Two of these pins carry a wind turbine mast while a ram lowers it through 90° for service.

Each pin passes through a knuckle 100 mm wide: three 30 mm lugs with 5 mm shimmed gaps between them, all bored 40 mm. Measured from the pin's axis, the flange edges beside the knuckle are 48 mm away. The pin goes in from the outer side, and both its ends can be reached with ordinary spanners.

The hinge reacts about 150 kN at worst, so 75 kN a pin, pushed by the middle lug against the outer two. The lugs must stay free to turn, and the pin must not work out in 20 years outdoors. Two fitters assemble it on site with portable tools. Yearly need: 600.

Bending decides this pin, more than shear. In double shear 75 kN gives 75,000 / (2 × 1,232) = 30 MPa. Across the gaps it bends the pin with 37.5 kN × 27.5 mm = 1.03 kN m, or about 170 MPa. S355 would leave a factor of only two, so I use 42CrMo4.

The shank is 39.6 mm, which slides through three 40 mm bores on site. It is 103 mm long. On a knuckle exactly 100 mm wide, the M30 nut and its washer therefore tighten against the pin's shoulder, and 3 mm stays free for the lugs to turn. The lugs are welded to their flanges and galvanised, so the knuckle can come out 2 mm wider, which still leaves 1 mm free. A 100.2 mm shank would be 1.8 mm too short for such a knuckle, and the nut would clamp the lugs. The 44 mm threaded end takes washer and self-locking nut with thread to spare. A 3 mm plain land centres the washer.

The 56 mm head can't pass the bore. Two flats 46 mm apart fit the same spanner size as the nut.

The pin is turned and threaded from bar, then the flats are milled. Tumbling takes off the burrs before a zinc flake coat.

CAD program (build123d, mm):

```python
"""Hinge pin."""

import math
from build123d import *

LUG_T = 30
HINGE_PIN_D = 40
LUG_PLAY = 5
PIN_HEAD_D, PIN_HEAD_H, PIN_FLATS_Z, PIN_THREAD_L = 56, 12, 4, 44  # of the hinge pins
HEXAGON = {5: 8, 8: 13, 10: 16, 12: 18, 16: 24, 20: 30, 24: 36, 30: 46}
PITCH = {4: 0.7, 5: 0.8, 6: 1, 8: 1.25, 10: 1.5, 12: 1.75, 16: 2, 20: 2.5, 24: 3, 30: 3.5, 22: 1, 25: 1.5, 45: 1.5, 70: 2}  # the last four are fine
RELIEF = {1: (0.8, 2), 1.5: (1.2, 3), 2: (1.5, 4), 2.5: (1.8, 5), 3.5: (2.5, 7)}  # depth and width, by pitch
KNUCKLE_W = 3 * LUG_T + 2 * LUG_PLAY
PIN_PLAY = 3  # endwise; the welded and galvanised knuckle can take up 2 mm of it


def around(count, radius=0, z=0, start=0):
    """Places spaced evenly about z, each with its x outward."""
    return [Rot(0, 0, start + 360 * k / count) * Pos(radius, 0, z) for k in range(count)]


def outline(points):
    """A closed outline of straight lines in the XY plane."""
    with BuildSketch() as sketch:
        with BuildLine():
            Polyline(*points, close=True)
        make_face()
    return sketch.sketch


def half_section(points):
    """Half the section of a round piece, as (radius, z)."""
    return Plane.XZ * outline(points)


def threaded_end(d, shoulder, tip, land=0):
    """An outside thread as (radius, z): from the shoulder, a land that centres the washer, the relief, and the thread to its chamfered tip."""
    (depth, width), r, out = RELIEF[PITCH[d]], d / 2, math.copysign(1, tip - shoulder)
    near, far = shoulder + out * land, shoulder + out * (land + width)
    return [*([(r, shoulder), (r, near)] if land else []), (r - depth, near), (r - depth, far), (r, far), (r, tip - out * depth), (r - depth, tip)]


r, head, shoulder = HINGE_PIN_D / 2 - 0.2, PIN_HEAD_D / 2, -KNUCKLE_W - PIN_PLAY
with BuildPart() as part:
    revolve(half_section([(0, PIN_HEAD_H), (head - 2, PIN_HEAD_H), (head, PIN_HEAD_H - 2), (head, 0), (r, 0), (r, shoulder + 1.5), (r - 1, shoulder),
                          *threaded_end(30, shoulder, shoulder - PIN_THREAD_L, land=3), (0, shoulder - PIN_THREAD_L)]), Axis.Z)
    with Locations(*around(2, HEXAGON[30] / 2, PIN_FLATS_Z)):
        Box(head, PIN_HEAD_D, PIN_HEAD_H, align=(Align.MIN, Align.CENTER, Align.MIN), mode=Mode.SUBTRACT)  # spanner flats

result = part.part
```
